Each finger of a toy hand kit stands on a small fixed box, its root. This part is the floor that ties the root's two side walls together. It also anchors the rubber band that reopens the finger. Distances run rearward from the knuckle pin.

- Walls: 2 mm thick, 10.5 mm apart inside, ending at 34.5 mm. Each has a slot 11.2 x 2.2 mm, centred at 20.5 mm.
- A square silicone band, 1.5 mm thick, must be able to hold each wall on from outside.
- The knuckle pin has 5 mm collars between the walls; keep clear of them.
- The reopening band is a 2 mm square rubber loop. Its two strands leave downward and forward from about 34 mm, close to the centreline, with up to 7 N. It must stay on when slack.
- Fitted by a child's bare hands.
- Needed: 80,000 a year.

The wall slots call for a 2 mm sheet, so the floor is laser-cut from 2 mm plywood and all its features lie in one outline.

A tab 11 mm long on each edge passes through its wall. Beyond the wall the tab has a neck 1.5 mm long, notched 0.75 mm at each end, where the silicone band sits behind a rounded head.

The front edge stops 3 mm behind the pin's centre, which clears the 2.5 mm collar radius by 0.5 mm.

The tail has a neck 3.4 mm wide with a 10 mm head. The rubber loop lies over the neck, and its strands pull against the floor's rear edge on either side. The walls end 1.4 mm behind that edge, so the strands don't wander out. The head only keeps the loop from slipping off when slack: it reaches 3.3 mm past the neck on each side, more than the thickness of the 2 mm rubber. It stands 2.6 mm behind the walls, which lets the rubber in.

A 6 mm head between two outer guards would hold the rubber too, but each guard would join the floor through only 0.5 mm of wood, between its slot and the wall. That is too weak: its section modulus is 2 x 0.5²/6 = 0.083 mm³, which at 60 MPa bears 5 N mm, so about 1 N at the guard's end, 4.8 mm away, snaps it off. A child's fingers push far harder. Against the same sideways push the neck has 2 x 3.4²/6 = 3.85 mm³ and bears 231 N mm, or about 36 N at the head's end, 6.4 mm away.

CAD program (FreeCAD, mm):

```python
"""Root floor. Its tail has a tee for the return band."""

import math

import FreeCAD as App
import Part
from FreeCAD import Vector

THIN = 2
TAB_HEAD = 1.5
TAB_NOTCH = 0.75
BAND = 1.5  # square section of the silicone bands
ROUND = 1
ROOT_WIDTH = 10.5
FLOOR_GAP = 3
ROOT_TAIL = -39.5
ROOT_TABS = [(-20.5, 11)]
TEE_NECK, TEE_HEAD = (3.4, 3), (10, 2.4)  # the head alone keeps a slack band on


def mirrored(half):
    """The whole outline of a half that starts and ends on the y axis."""
    side = [c for c in half if c[0]]
    return side + [(-c[0], *c[1:]) for c in reversed(side)]


def outline(corners):
    """A face through the corners. A third number rounds a square corner."""
    points = [Vector(c[0], c[1], 0) for c in corners]
    count = len(points)
    bends = []
    for i, corner in enumerate(corners):
        radius = corner[2] if len(corner) == 3 else 0
        p = points[i]
        back = (points[i - 1] - p).normalize() * radius
        ahead = (points[(i + 1) % count] - p).normalize() * radius
        middle = p + (back + ahead) * (1 - math.sqrt(0.5))
        bends.append((p + back, middle, p + ahead, radius))
    edges = []
    for i, (start, middle, end, radius) in enumerate(bends):
        if radius:
            edges.append(Part.Arc(start, middle, end).toShape())
        edges.append(Part.LineSegment(end, bends[(i + 1) % count][0]).toShape())
    return Part.Face(Part.Wire(edges))


def tab(length, through, head=TAB_HEAD):
    """A tab along +y that passes `through`, then has a neck for the band and a rounded head."""
    half, neck, top = length / 2, length / 2 - TAB_NOTCH, through + BAND
    return outline(mirrored([(half, -0.5), (half, through), (neck, through), (neck, top), (half, top), (half, top + head, ROUND)]))


def at(x, y, angle=0):
    return App.Placement(Vector(x, y, 0), App.Rotation(Vector(0, 0, 1), angle))


def side_tabs(width, tabs, through):
    """Banded tabs for both edges of a floor."""
    faces = []
    for station, length in tabs:
        for place in (at(width / 2, station, -90), at(-width / 2, station, 90)):
            faces.append(tab(length, through).transformed(place.toMatrix()))
    return faces


(neck, neck_long), (head, head_long) = TEE_NECK, TEE_HEAD
floor = outline(mirrored([(0, ROOT_TAIL), (head / 2, ROOT_TAIL, ROUND), (head / 2, ROOT_TAIL + head_long), (neck / 2, ROOT_TAIL + head_long),
                          (neck / 2, ROOT_TAIL + head_long + neck_long + 1),
                          (ROOT_WIDTH / 2, ROOT_TAIL + head_long + neck_long + 1),
                          (ROOT_WIDTH / 2, -FLOOR_GAP)]))
part = floor.extrude(Vector(0, 0, THIN))
tabs = [face.extrude(Vector(0, 0, THIN)) for face in side_tabs(ROOT_WIDTH, ROOT_TABS, THIN)]

result = part.multiFuse(tabs).removeSplitter()
Part.show(result)
```
